Each leg of a wearable seat stands on a rubber foot, 48 mm across and 27 mm high. Design the piece that joins that foot to the plastic shank above it. Heights are from the foot's top face, on the common axis.

- The shank's end face is at 15 mm, with an 8.2 mm hole. Inside it, a seat for an M8 lock nut, 9.2 mm high, lies at 41 mm.
- A steel washer, 8.4 mm bore and 1.6 mm thick, lies against the end face.
- Between washer and foot a plastic collar must turn freely: bore 10.2 mm, from 1.2 to 13.2 mm high.

The foot is moulded directly round the lower end and must never pull off or twist loose. The load is 589 N downward, up to 14 mm off the axis when the foot stands on its edge. Floors may be damp or oily. We need 1,000 a year.

Everything here is round and on one axis, so the stem is turned from bar in one setting. Free-cutting steel suits that, and zinc plating deals with damp floors.

From the bottom up:

- A head 22 mm across and 3 mm thick, sunk in the rubber with its underside 10 mm deep. It presses on the rubber with 589 / 366 = 1.6 MPa. Its overhang stops the foot pulling off. On a smooth rim the foot could twist loose, so the rim has a straight knurl over its whole 3 mm, of 1 mm pitch and 0.45 mm deep, rolled in the same setting.
- A 14 mm neck, whose top carries the collar.
- A journal of 9.96 mm, 12.25 mm long. The collar is 12 mm high, so it keeps 0.25 mm of end play when the nut is tight.
- An 8 mm shank, threaded M8 over its top 16 mm and ending at 52 mm, clear through the lock nut.

The journal's upper shoulder passes the weight to the washer. With the foot on its edge, the 8 mm section bends with 589 × 14 / 50.3 = 164 MPa.

The part in CadQuery (millimetres):

```python
"""Foot stem, drawn without its thread."""

import cadquery as cq

SHANK_END = -436
NUT_SEAT = SHANK_END + 26
RING_H = 12
JOURNAL = 10
FOOT_WASHER = 1.6
ANKLE_Z = SHANK_END - FOOT_WASHER - 0.2 - RING_H / 2
FOOT_TOP = SHANK_END - 15
STEM_HEAD = (22, 3)
KNURL = (69, 0.45)  # grooves round the head's rim, at 1 mm pitch, and their depth
STEM_NECK = (14, 7)
STEM_THREAD = 8
STEM_TOP = NUT_SEAT + 11


def turned(corners):
    """A piece revolved about Z from its half section (radius, height)."""
    return cq.Workplane("XZ").polyline(corners).close().revolve(360, (0, 0, 0), (0, 1, 0))


def foot_stem_shape():
    """From the thread's tip to the head, measured from the foot's top."""
    (head, high), (neck, deep), r, journal = STEM_HEAD, STEM_NECK, STEM_THREAD / 2, JOURNAL / 2 - 0.02
    top, washer, collar = STEM_TOP - FOOT_TOP, SHANK_END - FOOT_WASHER - FOOT_TOP, ANKLE_Z - RING_H / 2 - 0.05 - FOOT_TOP
    return [(r - 0.9, top), (r, top - 0.9), (r, washer), (journal - 0.3, washer), (journal, washer - 0.3), (journal, collar), (neck / 2, collar), (neck / 2, -deep), (head / 2, -deep), (head / 2, -deep - high)]


shape = foot_stem_shape()

stem = turned([(0, shape[0][1]), *shape, (0, shape[-1][1])])

# The knurl keeps the foot from twisting; a square on its corner cuts each groove
knurl = (
    cq.Workplane("XY")
    .workplane(offset=shape[-1][1] - 1)
    .polarArray(STEM_HEAD[0] / 2, 0, 360, KNURL[0])
    .polygon(4, 2 * KNURL[1])
    .extrude(STEM_HEAD[1] + 2)
)

result = stem.cut(knurl)
```
